Each side of a robot's elbow has a machined pocket, with a belt drive on the left and cables on the right. One part should close either side. Datum: elbow axis on the seat, x down the arm.

- The seat follows a band round two circles: 49 mm radius at x = 0 and 45 mm at x = 175. It is 4.5 mm wide inside that line, with a lobe of 5 mm radius round each thread.
- M3 threads at (-44, 0), (70, ±42) and (175, ±39.5).
- The part must stand 1 mm off the seat, over a foam seal that runs inside the screws.
- Belt pulleys at x = 0 and 167.5 mm; their highest point is 20 mm above the seat.
- Nothing may stand more than 28 mm above the seat.
- People brush against it, and it is hosed down.
- Taken off to tension the belt.
- 1,200 a year; moulds have no slides.

At 1,200 a year, with one shape for both sides, a mould pays for itself in labour. Glass-filled PBT is stiff, takes up little water and comes in a flame-retardant grade.

The shell is symmetrical about x, so it fits left and right. It is 24.5 mm high with 2.2 mm walls (2.1 mm at the lower end, which leans more), which leaves 3.3 mm over the highest pulley. The sides lean in by 9 mm at the elbow end and the top edge has a 12 mm radius: kind to a passing arm, and easy to draw from a two-half mould. The foot's outer edge has a 0.5 mm radius: the wall leans, so left sharp it would be an edge of about 70 degrees, and 62 at the lower end. The mould parts at the widest line, 0.5 mm above the foot. The edges of the five screw notches get the same radius by a note on the mould's drawing; the program leaves them sharp.

A leaning wall would meet the foam on a narrow edge, so it widens to a sole 3.5 mm across, of which the foot's radius leaves about 2.7 mm flat. Each screw sits in a notch that is open upward and outward, so no slide is needed, on an ear 2.5 mm thick. The ears have 5.16 mm holes for brass sleeves, which take the screws' force; plastic under a screw head would creep and let the seal relax. Each sleeve is 5.2 mm across and 3.5 mm long, with a 6 mm collar, 1 mm thick. It goes in from above: its collar lies in a counterbore in the ear's top, 6.2 mm across and 1 mm deep, and its foot stands out 1 mm, on the seat, and keeps the gap.

With the collar under the ear, too little would hold the ears down on the foam: an M3 cap head is 5.5 mm across and overlaps the plastic by only 0.17 mm, so the rest would hang on the sleeve's press fit. From above, the collar overlaps it by 0.42 mm all round, and the ear is still 1.5 mm thick beneath.

The part in build123d (millimetres):

```python
"""Arm cover. z = 0 is its foot, which stands 1 mm above the seat."""

import math
from collections import namedtuple
from build123d import *

DRAFT = math.tan(math.radians(1.5))
SLIP = 0.04
SEAM = 1
COVER_WALL = 2.2
COVER_EAR = 2.5
COLLAR_SEAT = (6.2, 1)  # width and depth of the counterbore in an ear's top, where the sleeve's collar holds the plastic down
FOOT_ROUND = 0.5  # the radius of the foot's outer edge; the notches' edges are drawn sharp, and get it by a note on the mould's drawing
HEAD_ROOM = 3.3
COVER_ROOT = 1.2  # only for a cover with a raised part, which this one has not: the radius at that part's foot
SLEEVE = (3.9, 5.2)  # bore and outside of the brass sleeve round each cover screw, whose play takes up the moulding's scatter
ARM_SEAT = 88
Cover = namedtuple("Cover", "foot top height edge screws rim sole", defaults=(0,))  # a leaning wall widens to a sole on its gasket
ARM_COVER = Cover([(0, 0, 49), (175, 0, 45)], [(0, 0, 40), (170, 0, 37)], 113.5 - ARM_SEAT - SEAM, 12,
                  [(-44, 0), (70, 42), (70, -42), (175, 39.5), (175, -39.5)], 4.5, 3.5)


def across_z(z):
    return Plane.XY.offset(z)


def hull(circles, inset=0.0):
    """The outline that a band takes round circles (u, v, radius), given anticlockwise."""
    ways, edges = [], []
    for (u, v, r), (u2, v2, r2) in zip(circles, circles[1:] + circles[:1]):
        ways.append(math.atan2(v2 - v, u2 - u) - math.acos((r - r2) / math.hypot(u2 - u, v2 - v)))

    def on(k, way):
        u, v, r = circles[k % len(circles)]
        return Vector(u + (r - inset) * math.cos(way), v + (r - inset) * math.sin(way))

    for k, way in enumerate(ways):
        middle = ways[k - 1] + (way - ways[k - 1]) % math.tau / 2
        edges += [Edge.make_three_point_arc(on(k, ways[k - 1]), on(k, middle), on(k, way)), Edge.make_line(on(k, way), on(k + 1, way))]
    return Wire(edges)


def outline(circles, inset=0.0):
    if len(circles) > 1:
        return hull(circles, inset)
    u, v, r = circles[0]
    return Wire.make_circle(r - inset, Plane((u, v, 0)))


def tapered(circles, plane, start, end):
    """An outline drawn from start to end, narrowing by the draft."""
    return Solid.make_loft([plane(start) * outline(circles), plane(end) * outline(circles, abs(end - start) * DRAFT)], ruled=True)


def flat_at(body, z):
    return body.faces().filter_by(Axis.Z).filter_by_position(Axis.Z, z - 0.1, z + 0.1)[0]


def crown(foot, top, height, edge, wall=0.0, below=0.0):
    """A cover's outside, from its foot to its rounded top; with a wall, the room inside it."""
    lean = max(math.hypot(a[0] - b[0], a[1] - b[1]) + a[2] - b[2] for a, b in zip(foot[:1], top[:1])) / height

    def level(z):
        circles = [tuple(p + (q - p) * z / height for p, q in zip(a, b)) for a, b in zip(foot, top)]
        return across_z(z) * outline(circles, wall * math.hypot(1, lean))

    body = Solid.make_loft([level(-below), level(height - wall)], ruled=True)
    return body.fillet(edge - wall, body.faces().sort_by(Axis.Z)[-1].edges())


def rod(d, z0, z1, x=0, y=0):
    return Solid.make_cylinder(d / 2, z1 - z0, Plane((x, y, z0)))


def notch(cover, spot, r):
    """Two circles that lead from a screw out over the nearest edge of its cover."""
    edge = hull(cover.foot).distance_to_with_closest_points(Vector(spot))[1]
    far = Vector(spot) + (edge - Vector(spot)).normalized() * 14
    return [(*spot, r), (far.X, far.Y, r)]


def bulge_foot(body, z):
    """The edges in which a bulge leaves the flat at this height."""
    return flat_at(body, z).inner_wires()[0].edges()


def cover_outside(cover, bulge=None, below=0.0):
    """What the mould's cavity forms: the crown, with a notch for each screw head and a seat for each sleeve's collar. The foot's radius lies in the other half."""
    with BuildPart() as outside:
        add(crown(*cover[:4], below=below))
        fillet(flat_at(outside, -below).edges(), FOOT_ROUND)
        if bulge:
            add(crown(*bulge[:4], below=-1))
            fillet(bulge_foot(outside, cover.height), COVER_ROOT)
        add([tapered(notch(cover, spot, HEAD_ROOM + cover.height * DRAFT), across_z, cover.height + COVER_EAR, COVER_EAR) for spot in cover.screws], mode=Mode.SUBTRACT)
        add([rod(COLLAR_SEAT[0], COVER_EAR - COLLAR_SEAT[1], COVER_EAR + 1, *spot) for spot in cover.screws], mode=Mode.SUBTRACT)
    return outside.part


def cover_room(cover, bulge=None):
    """What the mould's core forms: the room, which goes round the notches, and the holes for the sleeves."""
    with BuildPart() as room:
        add(crown(*cover[:4], wall=COVER_WALL, below=1))
        if bulge:
            add(crown(*bulge[:4], wall=COVER_WALL, below=-1))
            fillet(bulge_foot(room, cover.height - COVER_WALL), COVER_ROOT + COVER_WALL)
        if cover.sole:
            add(tapered([(u, v, r - cover.sole) for u, v, r in cover.foot], across_z, -1, cover.height), mode=Mode.INTERSECT)
        add([tapered(notch(cover, spot, HEAD_ROOM + COVER_WALL + cover.height * DRAFT), across_z, cover.height + COVER_EAR, -2) for spot in cover.screws],
            mode=Mode.SUBTRACT)
        add([rod(SLEEVE[1] - SLIP, -1, COVER_EAR, *spot) for spot in cover.screws])
    return room.part


cover = ARM_COVER
bulge = None

with BuildPart() as shell:
    add(cover_outside(cover, bulge))
    add(cover_room(cover, bulge), mode=Mode.SUBTRACT)

result = shell.part
```
